Needed 500 times a year, this cover protects the computer and the wiring board on a classroom robot's back, and must lift off without unplugging any cable. From the middle of the computer's mounting holes, it sits on four M2.5 posts at 29 mm sideways and 24.5 up and down, whose ends stand 46 mm behind the torso; in a plane 9 mm ahead of those ends, 8 mm looms leave downward at 40 right and 20 left, and 6 mm looms leave upward at 5 left and at both sides 5 up. USB and network sockets at the right end reach to 19 mm from the post ends, HDMI opens downward, the card is at the left end, a switch lies at 6 left and a 5.5 x 2.1 mm charging plug at 10.5 right on the lower edge, two 2.8 mm light pipes stand 3 right at 18.5 and 24 down, and the left arm sweeps from 43 mm outward.

Lifting off over plugged cables decides the shape: every cable's opening must run out to the rim. A tray of 1 mm aluminium 5052-H32 does this, laser-cut with four flanges bent 85° round a 108 x 65 mm face.

Each loom passes a keyhole. Its eye, 12 mm for the leg looms and 10 for the others, takes a rubber grommet with 2 mm of wall. The neck between eye and rim is 3 mm narrower, so the grommet snaps in yet slides out with the loom when the cover is pulled.

The left flange and most of the upper one reach to 0.5 mm from the torso. The right one ends short of the USB and network sockets and the lower one short of HDMI, so plugs go in freely. Card, switch and charging plug have slots 20, 9 and 12 mm wide, open at the rim.

The left flange spreads to 42 mm from the middle of the posts, 1 mm inside the arm's sweep. That is the tightest place beside a moving part.

CAD program (CadQuery, mm):

```python
"""Back cover. The outer face is z = 0; x runs to the robot's left from the robot's middle, which lies 18 mm right of the middle of the computer's mounting holes; y is the height over the middle of those holes. Every way runs out at the rim, so the cover lifts off grommets and lever."""

from math import cos, radians, sin
import cadquery as cq

T = 1
BEND_R = 1
SETBACK = T + BEND_R  # from the outer face of a square flange to where its bend starts
M25_HOLE = 2.9
SERVO_HALF = 19
PLUG_H = 6.5
PLUG_NOSE = (8.4, 3, 4.4)
SOCKET_H = 6
PLUG_PROUD = PLUG_H - PLUG_NOSE[2]
LEAD_R = 5
WIDE_LOOM, NARROW_LOOM = 8, 6  # flat leads of 1.4 x 4.2, stacked in spiral wrap: a leg's four; an arm's two, or the neck's one
GROMMET_WALL = 2
GROMMET_NECK = 3
PLATE_OUT = SERVO_HALF + T
PI_T = 1.5
PI_HOLES = (58, 49)
HAT_T = 1.6
PI_X, PI_Z = 18, 267  # set to the left, so that the right arm swings past a USB plug of 35
PI_GAP = 10
HAT_GAP = 11
COVER_GAP = 22
PI_Y = PLATE_OUT + PI_GAP
HAT_Y = PI_Y + PI_T + HAT_GAP
HAT_TOP = HAT_Y + HAT_T
COVER_Y = HAT_TOP + COVER_GAP
SOCKET_ROWS = 8
SOCKET_PITCH = 5
LEG_ROWS = 4
ROW_Y = [SOCKET_PITCH * (k - (SOCKET_ROWS - 1) / 2) for k in range(SOCKET_ROWS)]
NECK_SOCKET = (-5, 18.5)
SWITCH_AT = (-6, -26)
JACK_X = 10.5
LAMPS = [(3, -24), (3, -18.5)]  # drives on, and charging; a light pipe stands over each
PIPE_HOLE = 3.2
LEAD_Y = HAT_TOP + SOCKET_H + PLUG_PROUD + LEAD_R  # where leads run over the shield
BACK_W, BACK_ABOVE, BACK_BELOW, BACK_FOLD, BACK_CLEAR, BACK_SLOPE_X = 108, 36, 29, 85, 0.5, -15
BACK_H, BACK_MIDDLE = BACK_ABOVE + BACK_BELOW, (BACK_ABOVE - BACK_BELOW) / 2
BACK_EDGES = {0: (BACK_W / 2, BACK_MIDDLE), 180: (-BACK_W / 2, BACK_MIDDLE), 90: (0, BACK_ABOVE), 270: (0, -BACK_BELOW)}  # left, right, top, bottom
LEG_NOTCH_X, ARM_NOTCH = {"right": -22, "left": 38}, (ROW_Y[LEG_ROWS] + ROW_Y[LEG_ROWS + 1]) / 2 - BACK_MIDDLE
LOOM_WAYS = {"left arm": (0, -ARM_NOTCH, NARROW_LOOM), "right arm": (180, ARM_NOTCH, NARROW_LOOM), "neck": (90, PI_X - NECK_SOCKET[0], NARROW_LOOM),
             **{f"{side} leg": (270, -x, WIDE_LOOM) for side, x in LEG_NOTCH_X.items()}}  # flange, place along it, loom
USB_ROOM, HDMI_ROOM = 17.5, 10  # over the computer, the right and the lower flange stop short of its ports' plugs
CARD_WAY, SWITCH_WAY, JACK_WAY = (20, 6), (9, 8), (12, 12.5)  # width, and height over the board


def bend(flange, at, toward, width, angle):
    """Folds a flat flange up, adds the bend at its foot, and sets both at an edge of the sheet."""
    folded = flange.rotate((0, 0, SETBACK), (1, 0, SETBACK), angle)
    return (
        cq.Workplane("XZ")
        .moveTo(0, T / 2)
        .rect(width, T)
        .revolve(angle, (0, SETBACK), (1, SETBACK))
        .union(folded)
        .rotate((0, 0, 0), (0, 0, 1), toward - 90)
        .translate((*at, 0))
    )


def both_sides(half):
    """A whole outline from its right half, given from the bottom up."""
    return half + [(-x, y) for x, y in half[::-1] if x]


def mirrored(points):
    return [(s * x, y) for x, y in points for s in (-1, 1)]


PI_SPOTS = mirrored([(PI_HOLES[0] / 2, s * PI_HOLES[1] / 2) for s in (-1, 1)])
PI_POSTS = [(PI_X + x, PI_Z + z) for x, z in PI_SPOTS]
PIPE_SPOTS = [(PI_X - x, PI_Z + z) for x, z in LAMPS]


def skirt(depth, fold):
    """The flat length of a flange, folded by that angle, whose edge ends depth behind the outer face."""
    return (depth - SETBACK + BEND_R * cos(radians(fold))) / sin(radians(fold))


def level(y):
    """How far down a flange of the back cover the robot's y lies."""
    return skirt(COVER_Y + T - y, BACK_FOLD)


deep, short = level(PLATE_OUT + BACK_CLEAR), level(PI_Y + PI_T + USB_ROOM)
flanges = ((0, BACK_H, deep), (180, BACK_H, short), (90, BACK_W, deep), (270, BACK_W, level(PI_Y + PI_T + HDMI_ROOM)))


def keyhole(x, loom):
    """The grommet of a limb's loom slides up its neck, and snaps into its eye."""
    eye = loom + 2 * GROMMET_WALL
    neck = cq.Workplane("XY").box(eye - GROMMET_NECK, deep, T, centered=(True, False, False))
    return cq.Workplane("XY").circle(eye / 2).extrude(T).union(neck).translate((x, level(LEAD_Y), 0))


def port(x, board, width, high):
    return (
        cq.Workplane("XY")
        .box(width, deep, T, centered=(True, False, False))
        .edges("|Z")
        .fillet(1.5)
        .translate((x, level(board + high), 0))
    )


cover = (
    cq.Workplane("XY")
    .moveTo(0, BACK_MIDDLE)
    .rect(BACK_W, BACK_H)
    .extrude(T)
    .pushPoints([(x, z - PI_Z) for x, z in PI_POSTS])
    .circle(M25_HOLE / 2)
    .cutBlind(T)
    .pushPoints([(x, z - PI_Z) for x, z in PIPE_SPOTS])
    .circle(PIPE_HOLE / 2)
    .cutBlind(T)
)
for toward, span, length in flanges:
    flange = (
        cq.Workplane("XY")
        .polyline(both_sides([(span / 2, 0), (span / 2 + 0.5, 1), (span / 2 + 0.5 + length * cos(radians(BACK_FOLD)), length)]))
        .close()
        .extrude(T)
    )
    for edge, x, loom in LOOM_WAYS.values():
        if edge == toward:
            flange = flange.cut(keyhole(x, loom))
    if toward == 0:  # memory card
        flange = flange.cut(port(BACK_MIDDLE, PI_Y, *CARD_WAY))
    elif toward == 90:  # beyond the standoffs the rim slopes back to the right flange
        slope = [(-BACK_W / 2 - SETBACK, short), (BACK_SLOPE_X, deep), (-BACK_W, deep)]
        flange = flange.cut(cq.Workplane("XY").polyline(slope).close().extrude(T))
    elif toward == 270:  # main switch and charging socket
        flange = flange.cut(port(SWITCH_AT[0] - PI_X, HAT_TOP, *SWITCH_WAY))
        flange = flange.cut(port(JACK_X - PI_X, HAT_TOP, *JACK_WAY))  # takes the body of a 5.5 x 2.1 plug
    cover = cover.union(bend(flange, BACK_EDGES[toward], toward, span, BACK_FOLD))

result = cover
```
